Closes the top and rear of a 1U power module's channel-shaped case; 10,000 a year.

Datum: rear face (x), centre line (y, right positive seen from the front), base (z), in mm.
- Channel: walls 1 thick, inner faces y ±49.8, top z 40.9. The right wall is 1 lower up to x 170.6. The floor has a rear notch, 5.4 wide, at y −44.
- M3 × 5 countersunk screws come through the walls at z 34.7: left x 157, 255.7, 341.6, 353.3; right x 176, 353.3. One more is at right x 5.6, z 15.2. At x 353.3 a 1 mm ear lies inside each wall.
- A front plate begins at x 361. Fans behind it fill x 333 to 361, y −43.4 to 37.6, up to z 40.45.
- Rear plug: 81.3 wide, centred y 3.07, top z 19.2. Under it a lip of the floor, as wide, stands at x 0 to 1, up to z 6.2, and shuts the way in.
- Test plug, 6 × 16, at y 7.4, z 29.
- Trimmers at (30.5, 6.4) and (167.4, −47).
- 13.6 l/s of air leaves at the rear.

One piece of 1 mm galvanised steel makes lid and rear wall, so there is no seam at the top rear edge. At this volume it comes from a progressive die.

The screws need threads, and 1 mm of sheet gives only two turns of 0.5 pitch. Six tabs hang inside the walls, and the rear wall bends into an ear at the right. Each has a drawn collar, 2.1 mm deep in all, for four turns. The two front tabs stand 1 mm further in, to clamp the ears. Slots 1.5 mm wide free each tab for bending.

The underside is at z 39.9, below the fans' tops, so the lid is cut away over them. At the right rear it laps over the lowered wall. A 5 mm foot drops into the floor's notch and locates the rear wall.

Around the plugs, 45 holes of 4.7 × 4.8 mm open about 1,000 mm². At 13.6 l/s the air leaves at about 14 m/s. The webs are 1 mm or more.

The model, in FreeCAD:

```python
"""Cover."""

import math

import FreeCAD as App
import Part
from FreeCAD import Vector

LENGTH, WIDTH, HEIGHT = 362, 101.6, 40.9
T, BEND_R = 1, 1                            # galvanised sheet
WALL = WIDTH / 2 - T                        # inside face of a side wall
GAP = 0.1                                   # between the cover's edge and a wall
LAP_END = 170.5                             # behind this the cover lies on the right wall
TAB_Z, TAB_FOOT, RELIEF = 34.7, 30.7, 1.5   # the cover's tabs: screw height, lower edge, slot beside them
EAR_X, STAY_X = 353.3, 341.6                # the two side screws at the front
TABS = [(157, -1, 11), (255.7, -1, 10), (STAY_X, -1, 10), (176, 1, 8)]  # x, side, width
COVER_TABS = [(x, s * WALL, w) for x, s, w in TABS] + [(EAR_X, s * (WALL - T), 10.4) for s in (-1, 1)]  # the last lie inside the ears
REAR_SCREW = (5.6, 15.2)                    # x and z, in the right wall
REAR_FOOT = (-44, 5)                        # y and width of the rear wall's foot in the floor
TRIM_HOLES, TRIM_D = [(30.5, 6.4), (167.4, -47)], 6.4
COLLAR_D, COLLAR_H = 4, 1.1                 # drawn and tapped M3, four turns; the radius at the mouth is left off
VENT, VENT_PITCH, VENT_Z = (4.7, 4.8), (6, 5.8), 29  # exhaust grid
TEST_Z, TEST_WINDOW = 29, (6.6, 16.4)       # test connector
FAN = 40
FAN_DEPTH = 28
FAN_PITCH = 41
FAN_MIDDLE = -2.9
FAN_WINDOW = (FAN_DEPTH + T + 0.6, FAN_PITCH + FAN + 1)
PLUG_Y = WIDTH / 2 - 47.73
PLUG_Z = 13.41
PLUG_W = 81.3
PLUG_H = 11.6


def window(width, height):
    """A rectangle with rounded corners."""
    box = Part.makeBox(width, height, T, Vector(-width / 2, -height / 2, 0))
    corners = [e for e in box.Edges if abs(e.tangentAt(e.FirstParameter).z) > 0.5]
    return box.makeFillet(0.5, corners)


def bent(points, t=T, r=BEND_R):
    """The section of a strip that is bent along a middle line."""
    a, b, c = points
    la, lc = a.distanceToPoint(b), c.distanceToPoint(b)

    def at(i, j):
        """A point i along the first leg and j along the second, from the corner."""
        return b + (a - b) * (i / la) + (c - b) * (j / lc)

    m = r + t / 2
    outer, inner = m - (r + t) / math.sqrt(2), m - r / math.sqrt(2)
    return Part.Face(Part.Wire([
        Part.makePolygon([at(m, t / 2), at(la, t / 2), at(la, -t / 2), at(m, -t / 2)]),
        Part.Arc(at(m, -t / 2), at(outer, outer), at(-t / 2, m)).toShape(),
        Part.makePolygon([at(-t / 2, m), at(-t / 2, lc), at(t / 2, lc), at(t / 2, m)]),
        Part.Arc(at(t / 2, m), at(inner, inner), at(m, t / 2)).toShape(),
    ]))


top, bend, front = HEIGHT - T / 2, BEND_R + T, LENGTH - T - 2 * GAP
under = HEIGHT - T


def sheet_box(x, y, length, width):
    """A block as thick as the top sheet, centred on x and y."""
    return Part.makeBox(length, width, T, Vector(x - length / 2, y - width / 2, under))


cover = Part.makeBox(front - bend, 2 * (WALL - GAP), T, Vector(bend, GAP - WALL, under))
cover = cover.fuse(Part.makeBox(LAP_END - bend, WIDTH / 2, T, Vector(bend, 0, under)))

openings = [window(2 * FAN_WINDOW[0], FAN_WINDOW[1]).translated(Vector(LENGTH, FAN_MIDDLE, under))]
for x, y, w in COVER_TABS:
    openings.append(sheet_box(x, y, w, 2 * bend))
    for s in (-1, 1):
        slot = window(RELIEF, 2 * bend + RELIEF)
        openings.append(slot.translated(Vector(x + s * (w + RELIEF) / 2, y, under)))
for y in (-WALL, WALL):
    openings.append(sheet_box(front, y, 2 * RELIEF, 2 * (bend + T) + RELIEF))
openings.append(sheet_box(TRIM_HOLES[1][0] - TRIM_D / 2, -WALL, TRIM_D, 2 * bend + RELIEF))
for x, y in TRIM_HOLES:
    openings.append(Part.makeCylinder(TRIM_D / 2, T, Vector(x, y, under)))
for opening in openings:
    cover = cover.cut(opening)
cover = cover.removeSplitter()

tabs = []
for x, y, w in COVER_TABS:
    s = 1 if y > 0 else -1
    section = bent([
        Vector(x - w / 2, y - s * (bend + T), top),
        Vector(x - w / 2, y - s * T / 2, top),
        Vector(x - w / 2, y - s * T / 2, TAB_FOOT),
    ])
    tabs.append(section.extrude(Vector(w, 0, 0)))

# Rear wall with its grid and ear
half, ear_x, ear_z, ear_w = WALL - bend - T / 2, *REAR_SCREW, 2 * (TAB_Z - TAB_FOOT)
side = half + T / 2
rear = bent([
    Vector(bend + T, -side, top),
    Vector(T / 2, -side, top),
    Vector(T / 2, -side, T + 2 * GAP),
]).extrude(Vector(0, 2 * side, 0))
foot = Part.makeBox(T, REAR_FOOT[1], T + GAP, Vector(0, REAR_FOOT[0] - REAR_FOOT[1] / 2, GAP))
ear = bent([
    Vector(T / 2, half, ear_z - ear_w / 2),
    Vector(T / 2, WALL - T / 2, ear_z - ear_w / 2),
    Vector(ear_x + ear_w / 2, WALL - T / 2, ear_z - ear_w / 2),
]).extrude(Vector(0, 0, ear_w))
cover = cover.multiFuse(tabs + [rear, foot, ear]).removeSplitter()

test_y = TRIM_HOLES[0][1] + 1
vents = [
    (test_y + s * ((TEST_WINDOW[0] - VENT[0]) / 2 + (count + 1) / 2 * VENT_PITCH[0]), VENT_Z, count)
    for s, count in ((-1, 8), (1, 6))
] + [(-43, VENT_Z - 3 * VENT_PITCH[1], 1)]
rear_windows = [
    (test_y, TEST_Z, TEST_WINDOW),
    (PLUG_Y, 0, (PLUG_W + 0.8, 2 * PLUG_Z + PLUG_H + 0.8)),
]
for y, z, count in vents:
    for i in range(count):
        for j in (-1, 0, 1):
            rear_windows.append(
                (y + (i - (count - 1) / 2) * VENT_PITCH[0], z + j * VENT_PITCH[1], VENT)
            )
upright = App.Rotation(Vector(1, 1, 1), 120)  # x to y, y to z, z to x
openings = []
for y, z, size in rear_windows:
    opening = window(*size)
    opening.Placement = App.Placement(Vector(0, y, z), upright)
    openings.append(opening)
cover = cover.cut(openings)

collars, holes = [], []
for x, y, z in [(x, y, TAB_Z) for x, y, _ in COVER_TABS] + [(ear_x, WALL, ear_z)]:
    inward = Vector(0, -1 if y > 0 else 1, 0)
    collars.append(Part.makeCylinder(COLLAR_D / 2, T + COLLAR_H, Vector(x, y, z), inward))
    holes.append(Part.makeCylinder(1.5, T + COLLAR_H, Vector(x, y, z), inward))
cover = cover.multiFuse(collars).cut(holes)

result = cover.removeSplitter()
Part.show(result)
```
